This is the wiping lip that holds back the water behind a 440 mm wide suction slot, so that a floor robot leaves a dry track. Its datum is the line of fixings. Six 4 mm pegs stand on that line at ±30, ±90 and ±150 mm, and four M3 screws pass at ±180 and ±200 mm. A holder 10 mm high, centred on the line, clamps it against a wall. The floor is 17 mm below the line. Above it, the top edge stands in guide slots that end 17.5 mm up. The brush must carry the scrubbing unit's weight, so the lip may press on the floor with about 5 N at most. It meets detergent, grit and tile joints, and wears. Machines built: 2,000 a year, one each, plus spares.

The lip has to fold before it takes weight. Below the holder 12 mm are free. It is a strut clamped at its root, 440 mm wide and 1.5 mm thick. So wide a lip cannot spread sideways as it bends, which makes rubber a third stiffer, hence the 0.75 below. In rubber of 2.4 MPa it would buckle at π² x 2.4 x 124 / (4 x 12² x 0.75) = 6.8 N, which is too much. The sheet must therefore be softer, about 1.8 MPa or 45 Shore A: π² x 1.8 x 124 / (4 x 12² x 0.75) = 5 N. At 2 mm thick even this rubber would take 12 N, and the brush would lose that load.

Natural rubber is soft and resists tearing on tile joints. The shape is flat, so it is die-cut from sheet, with no mould to pay for and cheap spares.

The strip is 34 mm high with its ten 4 mm holes on the middle line, the same to left and right. It can be turned end for end and upside down, so four edges wear before it is thrown away. Its edge is unbroken, since any notch would leave a wet line.

The model, in CadQuery:

```python
"""Rear strip."""

import cadquery as cq

CLEAN_W = 440
STRIP_H = 34
STRIP_T = 1.5
STRIP_PEGS, SQUEEGEE_SCREWS = range(-150, 151, 60), (-200, -180, 180, 200)

strip = cq.Workplane("XY").rect(CLEAN_W, STRIP_H).extrude(STRIP_T).edges("|Z").fillet(1)
holes = (
    cq.Workplane("XY")
    .pushPoints([(x, 0) for x in (*STRIP_PEGS, *SQUEEGEE_SCREWS)])
    .circle(4 / 2)
    .extrude(STRIP_T)
)

result = strip.cut(holes)
```
